A cap closes the back of a robot joint, over its drive board. Heights count along the joint's axis from the output face.

- The housing ends in a slanted rim: its plane crosses the axis at 152 mm and rises by 24° toward +x. The housing's outside radius there is 74.4 mm on the low side and 68.2 mm on the high side.
- Under the rim is a round bore of radius 66.4 mm, centred at x = −3.1.
- A foam gasket on the rim is to be pressed to 1.7 mm.
- Three M3 pillars end at 185.1 mm, on an 85 mm circle at 30°, 150° and 270°.
- Wiring rises to 188 mm within 40 mm of the axis.
- People lean on the cap from the side; that push must not reach the pillars.
- IP54, no visible screws, 1,200 a year.

At 1,200 a year a mould pays, and ABS gives a tough shell with a good surface. The wall is 2.5 mm.

The end lies at 198.5 mm, with a dished field 4 mm deep, whose underside at 192 mm still clears the wiring. Three wells in the dish lead down to the pillars, with a 2 mm floor under each screw head. A stuck-on plate in the dish hides the wells, and also the 6 mm hole where the sprue is drilled out.

Three screws on pillars can't take a sideways push. Twenty-four ribs therefore reach 3 mm past the rim into the housing's bore, with 0.4 mm of play on the diameter, and pass the push to the casting. But they touch only once the cap has shifted by 0.2 mm; until then, screws that clamped the cap would lead the push into the pillars, which the brief forbids. Each screw therefore clamps a 6 mm washer and a steel sleeve, 4 mm across and 2.2 mm long, onto its pillar. The cap, held against the washers by the gasket alone, slides until the ribs touch, and the pillars feel only the friction under the washers. The screw holes are 4.8 mm wide and the wells 6.8 mm at the floor, so that sleeve and washer have 0.4 mm all round: 0.2 mm for the slide, and 0.2 mm for their own play on the screw and for errors of position. An M3 head alone would lap so wide a hole by only 0.35 mm a side; the washer laps it by 0.6 mm. The wells leave the bosses round them a wall of about 1.3 mm. The 2 mm floors lie 0.2 mm above the pillars; any lower, the gasket would lift the cap, and with the floors level with the pillars' ends it would be pressed to only 1.9 mm.

Twelve ribs with 1.6 mm tips and 0.5° of draft a side would thicken to about 2.7 mm at the top, more than the wall, and their sink would show outside. The 24 ribs have 1 mm tips and 0.25° of draft a side, and the longest, some 70 mm, thickens to about 1.6 mm, under two thirds of the wall. Their tips are bevelled by 30° to find the bore.

CAD program (CadQuery, mm):

```python
"""Large cap."""

from math import cos, hypot, radians, sin, tan
import cadquery as cq

CAP_PLAY = 0.4
RIM_SLANT = 24
CAP_WALL = 2.5
GASKET_GAP = 1.7
CAP_TAPER, CAP_FILLET = 0.875, CAP_WALL / 2
CAP_RIBS = 24
CAP_RIB = 1  # at the tip; the draft thickens the longest to about 1.6
CAP_RIB_DRAFT = 0.25
CAP_RIB_REACH = 3
RIB_LEAD_H, RIB_LEAD_ANGLE = 1, 30
BOSS_FLOOR = 2
BOSS_GAP = 0.2  # over the pillars; the screws clamp sleeves as long as floor and gap, so that the cap can slide until its ribs touch

# Heights run from the housing's output face toward the cap.
R = 150 / 2
NECK_Z, RIM_Z, TOP, WALL = 90.5, 152, 198.5, 4.5
SQUARENESS, EDGE, DISH, DISH_DEPTH = 2.6, 7, 0.8, 4
SLEEVE_Z = 111.5
BOSS_Z = 185.1
PILLAR_CIRCLE, PILLAR_COUNT, PILLAR_START = 85, 3, 30
SLOPE = tan(radians(RIM_SLANT))


def polar(r, angle, z=0):
    return cq.Vector(r * cos(radians(angle)), r * sin(radians(angle)), z)


def pillars(z):
    return cq.Workplane("XY", origin=(0, 0, z)).polarArray(PILLAR_CIRCLE / 2, PILLAR_START, 360, PILLAR_COUNT)


def pillar_cones(z, r1, r2, height):
    cone = cq.Solid.makeCone(r1, r2, height)
    return pillars(z).eachpoint(lambda loc: cone.moved(loc), True)


def barrel_radius(z):
    return R * (1 - (1 - CAP_TAPER) * (max(z - NECK_Z, 0) / (TOP - NECK_Z)) ** 2)


def cap_seat():
    """Centre x and radius of the bore under the slanted rim, in which the cap's ribs stand."""
    rise = (R - WALL) * SLOPE
    high, low = (barrel_radius(RIM_Z + z) - WALL for z in (rise, -rise))
    return round((high - low) / 2, 1), round((high + low) / 2 - 0.3, 1)


def cap_points(t, inset=0, drop=0, lift=GASKET_GAP):
    """The cap's outline from its slanted rim (t = 0) to its rounded-square end (t = 1)."""
    rim = RIM_Z + lift / cos(radians(RIM_SLANT))
    points = []
    for a in range(0, 360, 10):
        c, s, n = cos(radians(a)), sin(radians(a)), SQUARENESS
        square = (abs(c) ** n + abs(s) ** n) ** (-1 / n) * 0.955
        r = R
        for _ in range(12):
            r = barrel_radius((1 - t) * (rim + SLOPE * r * c) + t * (TOP - drop)) * (1 + t * (square - 1)) - inset
        points.append(polar(r, a, (1 - t) * (rim + SLOPE * r * c) + t * (TOP - drop)))
    return points


def dish_points(grow, z):
    return [polar(hypot(p.x, p.y) * DISH + grow, 10 * k, z) for k, p in enumerate(cap_points(1))]


def outline(points):
    edge = cq.Edge.makeSpline(points, periodic=True, parameters=list(range(len(points) + 1)))
    return cq.Wire.assembleEdges([edge])


def loft(sections):
    return cq.Workplane(obj=cq.Solid.makeLoft([outline(points) for points in sections]))


def loft_cap(wall, roof, lift):
    """The cap's body less a wall, with its rounded edge."""
    edge = EDGE - wall
    turns = [radians(a) for a in (0, 20, 40, 60, 80)]
    barrel = loft([cap_points(k / 4, wall, roof + edge, lift) for k in range(5)])
    end = loft([cap_points(1, wall + edge * (1 - cos(a)), roof + edge * (1 - sin(a) / sin(turns[-1]))) for a in turns])
    return barrel.union(end)


def dish_edge(part, z):
    """Where the dish's flank meets that level."""
    return part.edges().filter(lambda e: abs(e.Center().z - z) < 0.01).sort(lambda e: e.Length())[0]


def cap_outside():
    floor, well = TOP - DISH_DEPTH, BOSS_Z + BOSS_GAP + BOSS_FLOOR
    body = loft_cap(0, 0, GASKET_GAP).cut(loft([dish_points(0, floor), dish_points(DISH_DEPTH, TOP + 1)]))
    body = dish_edge(body, floor).fillet(CAP_FILLET)
    return body.cut(pillar_cones(well, 3.4, 3.7, floor + 0.1 - well))  # for a 6 mm washer


def cap_inside():
    floor = TOP - DISH_DEPTH - CAP_WALL
    room = loft_cap(CAP_WALL, CAP_WALL, GASKET_GAP - 1)
    room = room.cut(loft([dish_points(1.2, floor), dish_points(DISH_DEPTH + 1.2, TOP + 1 - CAP_WALL)]))
    room = dish_edge(room, floor).fillet(CAP_FILLET + CAP_WALL)
    room = dish_edge(room, TOP - CAP_WALL).fillet(CAP_FILLET)
    room = room.cut(pillar_cones(BOSS_Z + BOSS_GAP, 4.7, 5, TOP - BOSS_Z))
    return room.union(pillars(BOSS_Z + BOSS_GAP).circle(2.4).extrude(BOSS_FLOOR))  # round a 4 mm sleeve


def cap_ribs(outside):
    """They reach past the gasket into the housing, which so takes a push on the cap"""
    x, r = cap_seat()
    slant = radians(RIM_SLANT)
    rim_plane = cq.Plane(origin=(0, 0, RIM_Z), xDir=(cos(slant), 0, sin(slant)), normal=(-sin(slant), 0, cos(slant)))
    above_rim = cq.Workplane(rim_plane).workplane(offset=GASKET_GAP + 1).rect(200, 200).extrude(100)
    room = (
        cq.Workplane("XY", origin=(x, 0, SLEEVE_Z + 2))
        .circle(r - CAP_PLAY / 2)
        .extrude(TOP - SLEEVE_Z - 2)
        .cut(above_rim)
        .union(outside)
    )
    ribs = cq.Workplane("XY")
    for angle in ((k + 0.5) * 360 / CAP_RIBS for k in range(CAP_RIBS)):
        foot, crest = (cq.Vector(x, 0, 0) + polar(reach, angle) for reach in (r - WALL + 1, r - CAP_PLAY / 2))
        level = RIM_Z + SLOPE * crest.x - CAP_RIB_REACH
        tip = cq.Plane(origin=(foot.x, foot.y, level), xDir=polar(1, angle), normal=(0, 0, 1))
        length, height = 2 * WALL - CAP_WALL, TOP - level
        growth = 2 * height * tan(radians(CAP_RIB_DRAFT))
        rib = (
            cq.Workplane(tip)
            .center(length / 2, 0)
            .rect(length, CAP_RIB)
            .workplane(offset=height)
            .rect(length + growth, CAP_RIB + growth)
            .loft()
        )
        lead = (
            cq.Workplane("XY")
            .box(2 * WALL, 2 * CAP_RIB, 3 * RIB_LEAD_H, centered=(False, True, True))
            .rotate((0, 0, 0), (0, 1, 0), RIB_LEAD_ANGLE)
            .rotate((0, 0, 0), (0, 0, 1), angle)
            .translate((crest.x, crest.y, level + RIB_LEAD_H))
        )
        ribs = ribs.union(rib.cut(lead))
    return ribs.intersect(room)


def sprue_hole():
    """Under the end plate, where the sprue is drilled out"""
    return cq.Workplane("XY", origin=(0, 0, TOP)).circle(6 / 2).extrude(-(DISH_DEPTH + CAP_WALL + 1))


outside = cap_outside()
result = outside.cut(cap_inside()).union(cap_ribs(outside)).cut(sprue_hole())
```
